We need the central member of a small caged quadcopter; everything else bolts to it. Sizes are in mm from its centre, with x fore and aft.

- Four motors on top at (±41.4, ±41.4), each with M2 screws on a 9 or 12 circle, set as a cross along x and y. The shaft end needs a 5 hole.
- Under each motor, an 18 round plastic hub with two pegs, 2.1 across and 1.1 high, 6.3 from the motor's centre on a line square to the diagonal.
- Flight board: M2 on a 25.5 square. Other boards use 20 or 32 squares, or 25.5 turned by 45°.
- Four M2 posts on top at (±21.3, ±8.4).
- A battery 29 wide hangs below, so nothing may stand out there. Its strap is 15 wide and 1 thick.
- A power plug, 8 wide, is tied below at y = 34, its body from x = -5 to 13.

A bump puts 25 N, up or down, on one corner, 98 from the centre. We build 2,000 a year.

The motors set the shape: an X with 18 mm pads and a 42 mm square centre. At 2,000 a year I rout it from 2.5 mm sheet, which needs no dedicated tool.

The bump decides the material. An arm 7.5 mm wide has a section modulus of 7.5 x 2.5² / 6 = 7.8 mm³. Its root lies 70.5 mm inside the load, so 25 N gives 226 MPa. 7075-T6 yields near 500.

Each pad has a 5 mm bore and four short radial slots that take both motor circles. The pegs enter blind holes 1.3 mm deep, which leave 1.2 mm of metal under the motor.

Post and board holes are countersunk from below, so their screws end flush over the battery. A screw put up through a plain hole leaves its head standing out by 1 mm or more, where it can press into the battery. So the holes for other boards, which are the 20 and 32 squares and the two turned slots on the x axis at 18 mm from the centre, have the same 4.5 mm countersinks from below. Those of the 20 and 25.5 squares overlap by 0.6 mm, but only 0.3 mm deep, so a head still seats. Those on the x axis break 0.25 mm into the edge of the strap slots there, and as deep; a head seats there too, and the strap runs through the other two slots. The two turned slots on the y axis stay plain: a cap head 3.8 mm across begins 16.1 mm from the centre there, outside the battery's side at 14.5 mm and the strap's at 15.5 mm. Four strap slots of 19 x 3 mm lie 14.5 mm from the centre, two of them in line with the battery's sides. An 8 mm tongue reaches out to the power plug and has a slot for its tie. The countersinks and peg holes are all on the underside, so one set-up does it all.

The part in FreeCAD (millimetres):

```python
"""X plate. Carries the motors, the electronics and the battery."""

import math
import FreeCAD as App
import Part
from FreeCAD import Vector

WHEELBASE = 117
MOTOR_XY = WHEELBASE / 2 / math.sqrt(2)
M2_CLEAR = 2.2
PLATE_TOP = 34
PLATE_T = 2.5
PLATE_UNDER = PLATE_TOP - PLATE_T
PLATE_CENTRE = 42
PLATE_BLEND = 3
ARM_W = 7.5
PAD_D = 18
PAD_BORE = 5
MOTOR_CIRCLES = (9, 12)  # the two motor standards, M2
BOARD_SQUARE = 25.5  # whoop flight board standard, M2
HOLE_SQUARES = (20, BOARD_SQUARE, 32)
DIAMOND_SLOT = (18, 18.6)  # the board square turned 45 degrees, from the centre
STRAP_SLOT = (19, 3)
STRAP_SLOT_AT = 14.5
POST_AT = (21.3, 8.4)
POST_EAR_D = 5.4
SINK_D = 4.5  # ISO 10642 M2: no head stands out over the battery
DOWEL_AT = 6.3
DOWEL_HOLE = 1.3
TONGUE_X, TONGUE_W, TONGUE_END = 9, 8, 36.5  # carries the power plug
TIE_SLOT = (4.6, 2)
STRIP_BLEND = 1.2
PLUG = (8, 16)
PLUG_AT = (TONGUE_X + TONGUE_W / 2, 34, PLATE_UNDER - PLUG[1] / 2)  # the battery's half has 15 free on each side, to be pinched
ORIGIN = Vector(0, 0, 0)
Z_AXIS = Vector(0, 0, 1)


def polar(radius, angle):
    return Vector(radius * math.cos(math.radians(angle)), radius * math.sin(math.radians(angle)), 0)


def grid(x, y):
    """The four corners of an x by y rectangle about the origin."""
    return [Vector(i * x / 2, j * y / 2, 0) for i in (-1, 1) for j in (-1, 1)]


def turned(shape, angles=(0, 90, 180, 270)):
    """Copies of the shape, turned about the plate's centre."""
    return [shape.rotated(ORIGIN, Z_AXIS, angle) for angle in angles]


def slot(length, width):
    """Slot cutter along x, centred, as thick as the plate."""
    a, r = (length - width) / 2, width / 2
    edges = [
        Part.LineSegment(Vector(-a, -r, 0), Vector(a, -r, 0)).toShape(),
        Part.Arc(Vector(a, -r, 0), Vector(a + r, 0, 0), Vector(a, r, 0)).toShape(),
        Part.LineSegment(Vector(a, r, 0), Vector(-a, r, 0)).toShape(),
        Part.Arc(Vector(-a, r, 0), Vector(-a - r, 0, 0), Vector(-a, -r, 0)).toShape(),
    ]
    return Part.Face(Part.Wire(edges)).extrude(Vector(0, 0, PLATE_T))


def upright_edges(shape):
    return [e for e in shape.Edges if e.BoundBox.ZLength > PLATE_T / 2]


def inside_corners(shape):
    """Upright edges at which the material fills more than half of a small circle."""
    solid = shape.Solids[0]
    return [e for e in upright_edges(shape) if sum(solid.isInside(e.CenterOfMass + polar(0.05, a), 1e-6, False) for a in range(3, 360, 15)) > 12]


def plate_outline():
    centre = Part.makeBox(PLATE_CENTRE, PLATE_CENTRE, PLATE_T, Vector(-PLATE_CENTRE / 2, -PLATE_CENTRE / 2, 0))
    arm = Part.makeBox(WHEELBASE, ARM_W, PLATE_T, Vector(-WHEELBASE / 2, -ARM_W / 2, 0))
    pad = Part.makeCylinder(PAD_D / 2, PLATE_T, Vector(-WHEELBASE / 2, 0, 0))
    parts = turned(arm, (45, -45)) + turned(pad, (45, 135, 225, 315))
    for y in (POST_AT[1], -POST_AT[1]):
        ear = Part.makeCylinder(POST_EAR_D / 2, PLATE_T, Vector(-POST_AT[0], y, 0))
        parts += turned(ear, (0, 180))
    outline = centre.multiFuse(parts).removeSplitter()
    outline = outline.makeFillet(PLATE_BLEND, inside_corners(outline))

    tongue = Part.makeBox(TONGUE_W, TONGUE_END, PLATE_T, Vector(TONGUE_X - TONGUE_W / 2, 0, 0))
    tongue = tongue.makeFillet(STRIP_BLEND, upright_edges(tongue))
    outline = outline.fuse(tongue).removeSplitter()
    corners = [e for e in inside_corners(outline) if abs(e.CenterOfMass.x - TONGUE_X) < TONGUE_W / 2 + 0.1 and e.CenterOfMass.y > 0]
    return outline.makeFillet(STRIP_BLEND, corners)


def motor_openings():
    """A bore for the shaft's end, and a cross of slots that takes both motor standards."""
    screw_slot = slot((MOTOR_CIRCLES[1] - MOTOR_CIRCLES[0]) / 2 + M2_CLEAR, M2_CLEAR)
    screw_slot.translate(Vector(sum(MOTOR_CIRCLES) / 4, 0, 0))
    return [Part.makeCylinder(PAD_BORE / 2, PLATE_T)] + turned(screw_slot)


POSTS = grid(2 * POST_AT[0], 2 * POST_AT[1])
BOARD_SCREWS = grid(BOARD_SQUARE, BOARD_SQUARE)
OTHER_SCREWS = [place for square in HOLE_SQUARES if square != BOARD_SQUARE for place in grid(square, square)]
DIAMOND_SCREWS = [Vector(way * DIAMOND_SLOT[0], 0, 0) for way in (1, -1)]  # the turned slots on the y axis lie beside the battery
DOWELS = [Vector(MOTOR_XY, MOTOR_XY, 0) + polar(DOWEL_AT, angle) for angle in (135, -45)]
TIE_SLOT_AT = Vector(TONGUE_X, PLUG_AT[1] - (PLUG[0] + TIE_SLOT[1]) / 2, 0)

openings = motor_openings()
cutters = [opening.translated(place) for place in grid(2 * MOTOR_XY, 2 * MOTOR_XY) for opening in openings]
cutters += [Part.makeCylinder(M2_CLEAR / 2, PLATE_T, place) for place in POSTS + BOARD_SCREWS + OTHER_SCREWS]
diamond_slot = slot(DIAMOND_SLOT[1] - DIAMOND_SLOT[0] + M2_CLEAR, M2_CLEAR)
cutters += turned(diamond_slot.translated(Vector(sum(DIAMOND_SLOT) / 2, 0, 0)))
cutters += turned(slot(*STRAP_SLOT).translated(Vector(0, STRAP_SLOT_AT, 0)))
cutters.append(slot(*TIE_SLOT).translated(TIE_SLOT_AT))
plate = plate_outline().cut(cutters)

# 90 degree sinks, from the underside
for places in (POSTS + BOARD_SCREWS, OTHER_SCREWS[:4], OTHER_SCREWS[4:], DIAMOND_SCREWS):
    plate = plate.cut([Part.makeCone(SINK_D / 2, 0, SINK_D / 2, place) for place in places])

dowel_holes = []
for place in DOWELS:
    dowel_holes += turned(Part.makeCylinder(M2_CLEAR / 2, DOWEL_HOLE, place))
plate = plate.cut(dowel_holes)

result = plate.removeSplitter()
Part.show(result)
```
